- Keeps water and grit out of a robot's steering and roll joint.
- Datum: steering axis at floor level, x forward.
- Lower edge: clamped under a steel frame on the axle, in a rebate 1.2 mm deep. The frame's plane crosses x −7.6 at height 108.9 mm and rises forward by 12°. Its opening reaches 27 mm ahead of that point, 45 mm behind and 53.5 mm to each side, with corner radii of 8 mm in front and 30 mm behind. The rear part steps down by 5.3 mm.
- Upper edge: a slip ring, 31.2 mm across, in a tube's groove between heights 126 and 131 mm. It takes the steering.
- Motion: 23° of roll each way, about a fore-and-aft axis midway across the frame and 1 mm under its plane. The axle, and the bellows with it, also steers 40° each way under the bridge, at any roll.
- At full travel the hard parts leave 5 mm under the bridge and 4 mm at the tube.
- Outdoors, wet. 60 a year.

Roll has to be taken by shape, since stretching a short sleeve through 23° would pull it off its clamp. I use two folds, one above the other, with a wall of 1 mm so that a folded wall can lie in the 5 mm left under the bridge.

Chloroprene stands weather and grease. At 60 a year it is compression moulded between a core, two side jaws and a cavity. Every fold has a radius of 1 mm at mid-wall, and the finished part is stripped off the core.

The flange is 1.5 mm thick in the 1.2 mm rebate, so the frame squeezes it by 20%. It follows the frame's step and is notched round the screws. The cuff fits the slip ring at 31.2 mm and is tied there. How the folds lie at full travel needs a trial.

The part in build123d (millimetres):

```python
"""Bellows. Shuts the joint: the frame clamps its flange, a tie its cuff, and its two folds take the roll."""

import functools
import math
from build123d import *

LEAN = 12  # the axle's beam leans back by this angle, so the frame on it rises forward
AXLE_LEAD = 8  # the front wheels run this far ahead of the steering axis
WHEEL_D = 71
CLEAR = {2: 2.2, 2.5: 2.9, 3: 3.4, 4: 4.5, 5: 5.5}
BEAM_END = 65
BEAM_TOP = 75
FRAME_T = 1.5
FRAME_OPENING, FRAME_MARGIN = (-45, 27, 53.5, 8, 30), 3.5  # back, front, half width, front and rear corners; from there to the screws
FRONT_ROW, CORNER_SCREWS, REAR_SCREW_Y = (-62, -32.5, 0, 32.5, 62), (108, 145), 16
FLANGE_W, FLANGE_LIP, FLANGE_T, REBATE = 4.3, 1.7, 1.5, 1.2  # outside and inside the frame's opening; the frame squeezes the bellows' flange by 20%
LEDGE_Z = 68.5
DECK_Z = 66
JOGGLE_X = -1
JOGGLE_ANGLE = 30
JOGGLE_R = 1.5
JOGGLE = BEAM_TOP - REBATE - LEDGE_Z
GROOVE_D, GROOVE_Z, GROOVE_TOP = 28, 126, 131  # the tube's groove, for the slip ring and the bellows' cuff: diameter, lower and upper end
BELLOWS_T, FOLD_R, FOLD_POINTS = 1, 1, 80  # the wall, and the radius of its middle in every fold
BELLOWS_PLAY, BELLOWS_NECK = 0.2, 3.8  # to frame and tube; it stands upright this far over the frame, past the screws' heads
GUTTER_Z = GROOVE_Z + BELLOWS_PLAY + BELLOWS_T / 2 + FOLD_R
FOLDS = [  # outward (1) or inward (-1), and the corners that the fold's left half rounds off, from front to back
    (1, [(26.5, 0, 124), (26.5, 22, 124), (25.5, 47, 126.5), (22, 71, 130.5), (16, 74.5, 129.5), (-4, 77, 122), (-21, 76, 115), (-37, 62, 110.5), (-53, 44, 107), (-57, 20, 107), (-57, 0, 107)]),  # lower rim
    (-1, [(24, 0, 132), (24, 9, 132), (20, 19, 134), (11, 26, 134.5), (3, 31, 133), (-6, 33, 129), (-17, 32, 122.5), (-27, 26, 119), (-34, 17, 116.5), (-36, 8, 116), (-36, 0, 116)]),  # waist
    (1, [(28, 0, 141), (28, 11, 141.5), (22, 28, 146.5), (16, 47, 153.5), (11, 49.5, 152), (-3, 46, 140), (-15, 42, 127.5), (-30, 33, 125), (-41, 20, 123), (-43, 9, 123), (-43, 0, 123)]),  # upper rim
    (1, [(21, 0, 146), (21, 7, 146), (18, 16, 145), (12, 23, 144), (6, 26, 142), (1, 26, 135.5), (-7, 25, 129), (-16, 20, 128.5), (-22, 12.5, 128.5), (-24.5, 6, 128.5), (-24.5, 0, 128.5)]),  # crown, which dips under the bridge's neck
    (-1, [(x, y, GUTTER_Z) for x, y in ((19.5, 0), (19.5, 6.5), (17, 13), (12, 18), (6, 20), (0.5, 20.5), (-6, 20), (-13, 16), (-18, 10), (-20, 5), (-20, 0))]),  # gutter round the cuff
]
SLIP_RING, SLIP_PLAY = (1.55, 4), 0.1  # ISO 10766 guide strip: the cuff turns with it in the tube's greased groove, and steering strains no fold
CUFF_D = GROOVE_D + SLIP_PLAY + 2 * SLIP_RING[0]
AXLE = Pos(AXLE_LEAD, 0, WHEEL_D / 2) * Rot(0, -LEAN, 0)  # the front beam, seen from the steering axis


def spot(frame, x, y, z):
    """A point of a frame, in the frame's parent."""
    return tuple((frame * Pos(x, y, z)).position)


def way(frame, x, y, z):
    """A direction of a frame, in the frame's parent."""
    return tuple((Vector(spot(frame, x, y, z)) - frame.position).normalized())


def polar(r, angle):
    return r * math.cos(math.radians(angle)), r * math.sin(math.radians(angle))


def seat_height(x):
    """Of the clamp frame's underside."""
    return BEAM_TOP - min(max((JOGGLE_X - x) * math.tan(math.radians(JOGGLE_ANGLE)), 0), JOGGLE)


def frame_screws():
    """The front row, and three more down each side, on the frame's underside."""
    back, front, half, _, r = FRAME_OPENING
    corner = [polar(r + FRAME_MARGIN, angle) for angle in CORNER_SCREWS]
    side = [*((back + r + x, half - r + y) for x, y in corner), (back - FRAME_MARGIN, REAR_SCREW_Y)]
    places = [(front + FRAME_MARGIN, y) for y in FRONT_ROW] + [(x, s * y) for s in (-1, 1) for x, y in side]
    return [(x, y, seat_height(x)) for x, y in places]


FRAME_SCREWS = frame_screws()


def outline(corners):
    """A face through corners (x, y) or (x, y, radius)."""
    if sum(a[0] * b[1] - b[0] * a[1] for a, b in zip(corners, corners[1:] + corners[:1])) < 0:
        corners = corners[::-1]
    face = Face(Wire.make_polygon([c[:2] for c in corners]))
    for x, y, r in (c for c in corners if len(c) == 3):
        face = face.fillet_2d(r, [face.vertices().sort_by_distance((x, y, 0))[0]])
    return face


def both_sides(half):
    """The corners of a symmetric outline from those of its right half, bottom to top."""
    return [*half, *((-c[0], *c[1:]) for c in half[::-1] if c[0])]


def slab(face, low, high, mode=Mode.ADD, frame=Location()):
    """Extrudes a face from z = low to z = high of a frame."""
    extrude(frame * Pos(0, 0, low) * face, high - low, dir=way(frame, 0, 0, 1), mode=mode)


def across(face, half, mode=Mode.ADD):
    """Extrudes a side view (x, z) to both sides."""
    slab(face, -half, half, mode, Location(Plane.XZ))


def rounded_back(back, front, half, front_r, back_r, grow=0):
    """A rectangle with larger corners at its back."""
    return Rot(0, 0, -90) * outline(both_sides([(half + grow, back - grow, back_r + grow), (half + grow, front + grow, front_r + grow)]))


JOGGLE_RUN = JOGGLE / math.tan(math.radians(JOGGLE_ANGLE))


def over_seat(lift):
    """The side view of all that lies this far over the frame's underside, and higher."""
    x, z = JOGGLE_X - lift * math.tan(math.radians(JOGGLE_ANGLE / 2)), BEAM_TOP + lift
    step = [(x, z, JOGGLE_R + lift), (x - JOGGLE_RUN, z - JOGGLE, JOGGLE_R + FRAME_T - lift)]
    return outline([(200, 200), (200, z), *step, (-200, z - JOGGLE), (-200, 200)])


def joggled(plan, low, high):
    """A layer that follows the frame's step."""
    with BuildPart() as layer:
        across(over_seat(low) - over_seat(high), BEAM_END + 1)
        slab(plan, DECK_Z, 100, Mode.INTERSECT)
    return layer.part


def fold_line(half):
    """Points all round a fold, anticlockwise: its corners and their mirror images, cut off twice."""
    points = [Vector(p) for p in (*half, *((x, -y, z) for x, y, z in half[-2:0:-1]))]
    while len(points) < FOLD_POINTS:
        points = [a + (b - a) * share for a, b in zip(points, points[1:] + points[:1]) for share in (0.25, 0.75)]
    return points


def foot_line(grow, lift):
    """The same number of points round the frame's opening, over its underside."""
    edge = rounded_back(*FRAME_OPENING, grow).outer_wire()
    start = edge.param_at_point((FRAME_OPENING[1] + grow, 0, 0))
    step = math.copysign(1 / FOLD_POINTS, (edge % start).Y)
    return [Vector(spot(AXLE, p.X, p.Y, seat_height(p.X) + lift)) for p in (edge @ ((start + (k + 1.5) * step) % 1) for k in range(FOLD_POINTS))]


def cuff_line(r, z):
    return [Vector(p.X, p.Y).normalized() * r + Vector(0, 0, z) for p in fold_line(FOLDS[-1][1])]


@functools.cache
def bellows_wall():
    """The middle of the wall, from foot to cuff. It runs like a belt round the folds: for each, rows of points, each with its outward normal."""
    neck, cuff = -BELLOWS_PLAY - BELLOWS_T / 2, (CUFF_D + BELLOWS_T) / 2
    folds = [(0, foot_line(neck, FLANGE_T / 2 - REBATE)), (-1, foot_line(neck + FOLD_R, FRAME_T + BELLOWS_NECK)), *((side, fold_line(half)) for side, half in FOLDS)]
    folds += [(-1, cuff_line(cuff + FOLD_R, GUTTER_Z)), (0, cuff_line(cuff, GROOVE_TOP - BELLOWS_PLAY))]

    def normal(run, edge, step):
        run -= edge * run.dot(edge)
        lean = FOLD_R * step / run.length
        return (edge.cross(run) * math.sqrt(1 - lean**2) + run * lean).normalized()

    wall = []
    for k, (side, line) in enumerate(folds):
        arcs = []
        for n, centre in enumerate(line):
            edge = (line[(n + 1) % FOLD_POINTS] - line[n - 1]).normalized()
            normals = [normal(b[n] - a[n], edge, low - high) for (low, a), (high, b) in zip(folds[max(k - 1, 0) : k + 1], folds[max(k, 1) : k + 2])]
            if side:
                turn = (side * normals[0].get_signed_angle(normals[1], -edge) + 60) % 360 - 60
                normals = [normals[0].rotate(Axis((0, 0, 0), edge), -side * turn * share / 4) for share in range(5)]
            arcs.append([(centre + outward * side * FOLD_R, outward) for outward in normals])
        wall.append(list(zip(*arcs)))
    return wall


def bellows_side(side):
    """The outside (1) or the inside (-1) of the wall: for each fold, rows of points."""
    return [[[point + outward * side * BELLOWS_T / 2 for point, outward in row] for row in fold] for fold in bellows_wall()]


def folded(folds):
    """A body whose faces curve round each fold and run straight on to the next. It ends where it began, or in two flat faces."""
    wires = [[Wire([Edge.make_spline(row, periodic=True, parameters=list(range(FOLD_POINTS + 1)))]) for row in fold] for fold in folds]
    strips = [fold for fold in wires if len(fold) > 1] + [[a[-1], b[0]] for a, b in zip(wires, wires[1:])]
    ends = [] if folds[0] is folds[-1] else [Face(wires[0][0]), Face(wires[-1][-1])]
    return Solid(Shell([*ends, *(Shell.make_loft(strip, ruled=len(strip) == 2).face() for strip in strips)])).fix()


def bellows_flange():
    """Notched round the frame's screws."""
    with BuildSketch() as plan:
        add(rounded_back(*FRAME_OPENING, FLANGE_W))
        add(rounded_back(*FRAME_OPENING, -FLANGE_LIP), mode=Mode.SUBTRACT)
        with Locations(*[screw[:2] for screw in FRAME_SCREWS]):
            Circle(CLEAR[3] / 2, mode=Mode.SUBTRACT)
    return AXLE * joggled(plan.sketch, -REBATE, FLANGE_T - REBATE)


outside, inside = bellows_side(1), bellows_side(-1)
with BuildPart() as bellows:
    add(folded([*outside, *(fold[::-1] for fold in inside[::-1]), outside[0]]))
    add(bellows_flange())

result = bellows.part
```
